A trolley wheel that is not driven turns together with its short axle, and that axle is the job here. All positions are from the wheel's middle.

The wheel's hub is 95 wide, with a 40 bore and a keyway 12 wide and 3.3 deep. On each side sits a bought flange bearing whose inner ring has a 40 bore and reaches from 77 to 126. Between hub and ring lies a loose spacer on each side, 29 long with a bore of 40.2, which keeps the wheel in the middle. Set screws in the rings grip the axle. It is pushed in from outside with its key, through the wheel and the inner spacer into the inner bearing; the outer spacer and bearing follow.

The wheel carries 25 kN and turns at about 11 rpm, in metal dust. Eight a year.

Everything on this axle has a bore of 40 or just over and slides on from an end, and the spacers hold the wheel in place, so it is a plain shaft without shoulders. It is ground to 39.98 and chamfered by 1 at the ends. Its length of 252 ends flush with both bearing rings.

The bearings' balls run about 96 from the middle. With 25 kN spread over the hub the bending moment is about 0.90 kNm. At the key seat, the weakest section, that gives about 170 MPa, reversing with every turn. The seat's ends, 25 from the middle, see 0.82 kNm, or 130 MPa on the full round. In steel as strong as this needs, a milled seat with its key raises that about 2.9 times, roughness included, to some 380 MPa. For that I choose 42CrMo4, quenched and tempered to at least 900 MPa. At this size it bears about 400 MPa reversed, a margin of only 1.05 where at least 1.2 is wanted, so the axle as drawn is too weak and may crack at the seat in time. It must become 45 thick under the hub, ending 2 inside each face of the hub with a radius of 1.5 down to the 40, and the wheel must be bored to 45; key, spacers and bearings stay. The seat's ends then see 92 MPa, or some 270 MPa with the notch, a margin of about 1.5.

The key seat is 12 wide, 50 long and 5 deep, in the middle under the hub. The key only makes wheel and axle turn together, so a short one is enough.

CAD program (CadQuery, mm):

```python
"""Idler stub."""

import cadquery as cq

KEY_W, KEY_H, KEY_LENGTH, KEY_SHAFT = 12, 8, 50, 5  # DIN 6885 A, with its depth in the shaft
SHAFT_D = 40  # the bore of the wheel and of the flange bearings
BEAM_W = 150
UCF_RING = (52, 49)
UCF_BACK = 2
STUB_END = BEAM_W / 2 + UCF_BACK + UCF_RING[1]


def key_seat(d, z):
    """The room of a key in the +x side of a shaft."""
    return (
        cq.Workplane("YZ", origin=(d / 2 - KEY_SHAFT, 0, z))
        .slot2D(KEY_LENGTH, KEY_W, 90)
        .extrude(KEY_H)
    )


SLIP_D = SHAFT_D - 0.02
EDGE = 1

result = (
    cq.Workplane("XY")
    .circle(SLIP_D / 2)
    .extrude(STUB_END, both=True)
    .faces("|Z")
    .edges()
    .chamfer(EDGE)
    .cut(key_seat(SHAFT_D, 0))
)
```
